- This piece carries current from a lithium cell's plus terminal to the circuit board above it, in a toy-sized robot car.
- Datum: the board's underside, on the cell's axis.
- The terminal is 5.6 mm across and stands 1.1 mm proud of the cell's shoulder. A spring below presses it up with 3 to 6 N.
- The cell can shift 0.4 mm sideways.
- Plastic stops stand 5.1 mm to each side of the axis and reach 1.4 mm below the board. The shoulder must stay clear of them when the cell is in correctly. A reversed cell, whose flat end is 16.5 mm across, must rest on them and touch nothing live.
- Peak current is 4.3 A.
- It must take solder and resist wear and tarnish.
- Yearly need: 5,000.

Thickness is the one size that matters. At 1 mm, the button ends 0.4 mm above the tips of the stops, so a reversed cell cannot reach it. A cell the right way round meets it with its shoulder at 1 + 1.1 = 2.1 mm below the board, 0.7 mm clear of the stops.

The diameter is 5 mm. That covers most of the terminal even when the cell sits 0.4 mm off centre, and leaves 2.6 mm to the stop on each side.

A plain disc has no right way round when it is placed on the board. It is blanked from brass strip, which solders well and carries 4.3 A easily at this section. Nickel plating gives the contact face a harder skin that does not tarnish.

The part in CadQuery (millimetres):

```python
"""Plus button. z = 0 is the face that meets the cell; the board's underside is at z = 1."""

import cadquery as cq

BUTTON_D, BUTTON_T = 5, 1

result = cq.Workplane("XY").circle(BUTTON_D / 2).extrude(BUTTON_T)
```
